Two of these, one turned half round, enclose a robot's forearm from 100 to 350 mm beyond the elbow axis. A stretch-cloth sleeve, 1 mm thick, is drawn over them and must not snag.

The neighbours, measured from the forearm's axis:
- An octagonal plate, flats at 61 mm, with an M3 thread in the flat that faces the middle of the cover, 147 mm from the elbow.
- A second octagon, flats at 70.5 mm and corners at 76, with its M3 thread on the same line, 297 mm from the elbow.
- A drive of 100 mm diameter, which sticks out through the elbow end.
- An 8 mm cable bundle, which enters beside the drive, 45° round from the threads.

The cover may reach 95 mm from the axis, as the forearm folds against the upper arm. It is gripped and leaned on by hand. Six a year.

Six a year pays for no mould, so the cover is printed in PETG, with a 2 mm wall. That stands up to handling, with lips along the seams and 11 mm bosses round the screws.

The form is faceted. Broad flats lie over the screws, about 75 mm from the axis at the front plate, which leaves 2.5 mm between wall and plate. Narrow flats at 45° stand further out, and at the elbow end they leave about 15 mm beside the drive for the 8 mm bundle. The corners reach 88 mm, inside the 95 allowed, and fall to 85 toward the wrist.

Two bosses reach in to the plates, one to 61 mm and one to 70.5. Countersunk M3 heads sit 74 mm from the axis, 1 to 3 mm below the surface, so the cloth slides over them. As both screws lie on the cover's middle line, the same print serves both sides.

The halves meet down the middle of a broad flat, 43 mm from the nearest fold. If they only butted there, 10 N on one edge would bend it in by about 2 mm, the whole wall, so a leaning hand would push it under the other edge and the cloth would catch in the step. Each half therefore has lips inside its seam edges, 1.5 mm thick, 8 mm long and reaching 6 mm under the other half, with 0.2 mm of play so that the prints slide together. They start every 20 mm: on one edge at 120 to 340 mm from the elbow, on the other at 130 to 330 mm. With one half turned round, the lips of the two halves alternate along each seam, so neither edge sinks more than the play without the other, and about 0.8 mm is left to the front plate.

At the plate 147 mm from the elbow, the wall's inside is 75 mm from the axis. The head, at 74 mm, therefore sits below the wall, in the boss. A boss of 8.6 mm would leave only 0.9 mm of PETG round it, so both are 11 mm across, which leaves 2.1 mm.

The model, in FreeCAD:

```python
"""Forearm cover. z runs along the forearm's axis: 0 at the elbow axis, negative toward the wrist. The screws face +x."""

import math
import FreeCAD as App
import Part
from FreeCAD import Vector

CLEAR = {3: 3.4}  # ISO 273 medium


def polar(radius, angle):
    return radius * math.cos(math.radians(angle)), radius * math.sin(math.radians(angle))


Z_REAR = 72
SEAT_T = 8
J5_FACE = 71
FOREARM_TOP = -(J5_FACE + Z_REAR + SEAT_T)
SLEEVE_ROWS = ((-100, 71), (-114, 90.5), (-350, 87))
CLOTH = 1
MOTOR_PLATE_Z = -293
BULKHEAD_T = 8
BULKHEAD = 61
BAY_RIM = 70.5


def outline(points, r):
    """A polygon with its corners rounded to radius r."""
    arcs = []
    for k, corner in enumerate(points):
        back, on = ((points[j % len(points)] - corner).normalize() for j in (k - 1, k + 1))
        half = back.getAngle(on) / 2
        arcs.append((
            corner + back * (r / math.tan(half)),
            corner + (back + on).normalize() * (r / math.sin(half) - r),
            corner + on * (r / math.tan(half)),
        ))
    edges = []
    for arc, following in zip(arcs, arcs[1:] + arcs[:1]):
        edges.append(Part.Arc(*arc).toShape())
        edges.append(Part.LineSegment(arc[-1], following[0]).toShape())
    return Part.Wire(edges)


def countersunk(points, m, start, end):
    """Holes for ISO 10642 heads."""
    tools = []
    for y, z in points:
        tools.append(Part.makeCylinder(CLEAR[m] / 2, start - end, Vector(start, y, z), Vector(-1, 0, 0)))
        tools.append(Part.makeCone(1.12 * m, 0.5 * m, 0.62 * m, Vector(start, y, z), Vector(-1, 0, 0)))
    return tools


def facet_corners(radius):
    return [polar(radius, 90 * k + a) for k in range(4) for a in (-30, 30)]


def sleeve_sections(inset):
    sections = []
    for k, (z, radius) in enumerate(SLEEVE_ROWS):
        height = z - 0.5 * inset * (k == 1)
        corners = facet_corners(radius - (1.15 if k else 2) * inset)
        sections.append(outline([Vector(x, y, height) for x, y in corners], 14 - inset))
    return sections


def sleeve_form(inset):
    return Part.makeLoft(sleeve_sections(inset), True, True)


COVER_SCREWS, COVER_HEADS = [(0, FOREARM_TOP + SEAT_T / 2), (0, MOTOR_PLATE_Z - BULKHEAD_T / 2)], 74
LIP_T, LIP_L, LIP_REACH, LIP_PLAY = 1.5, 8, 6, 0.2
# Each lip's edge and the z where it starts; with one half turned round, the lips of the two alternate
SEAM_LIPS = [(1, z) for z in range(-120, -341, -20)] + [(-1, z) for z in range(-130, -331, -20)]


def make_forearm_cover():
    cover = sleeve_form(CLOTH).cut(sleeve_form(CLOTH + 2))
    cover = cover.cut(Part.Face(sleeve_sections(CLOTH + 0.9)[0]).extrude(Vector(0, 0, -4)))
    cover = cover.cut(Part.makeBox(100, 200, 500, Vector(-100, -100, -500)))

    lips = []
    for x, inset in ((-LIP_REACH, CLOTH + 2 + LIP_PLAY), (0, CLOTH + 1)):  # the lip, and its root in this half's wall
        form = sleeve_form(inset)
        for side, z in SEAM_LIPS:
            box = Part.makeBox(LIP_REACH - x, 20, LIP_L, Vector(x, side * 75 - 10, z - LIP_L))
            lips.append(box.common(form))
    cover = cover.fuse(lips).removeSplitter()
    cover = cover.cut(sleeve_form(CLOTH + 2 + LIP_PLAY + LIP_T))  # trims the lips to their thickness

    form = sleeve_form(CLOTH + 1)
    bosses = []
    for (y, z), rim in zip(COVER_SCREWS, (BULKHEAD, BAY_RIM)):
        bosses.append(Part.makeCylinder(5.5, 30, Vector(rim, y, z), Vector(1, 0, 0)).common(form))
    cover = cover.fuse(bosses).removeSplitter()

    cover = cover.cut(countersunk(COVER_SCREWS, 3, COVER_HEADS, BULKHEAD))
    for y, z in COVER_SCREWS:
        cover = cover.cut(Part.makeCylinder(6.72 / 2, 90 - COVER_HEADS, Vector(COVER_HEADS, y, z), Vector(1, 0, 0)))
    return cover.removeSplitter()


result = make_forearm_cover()
Part.show(result)
```
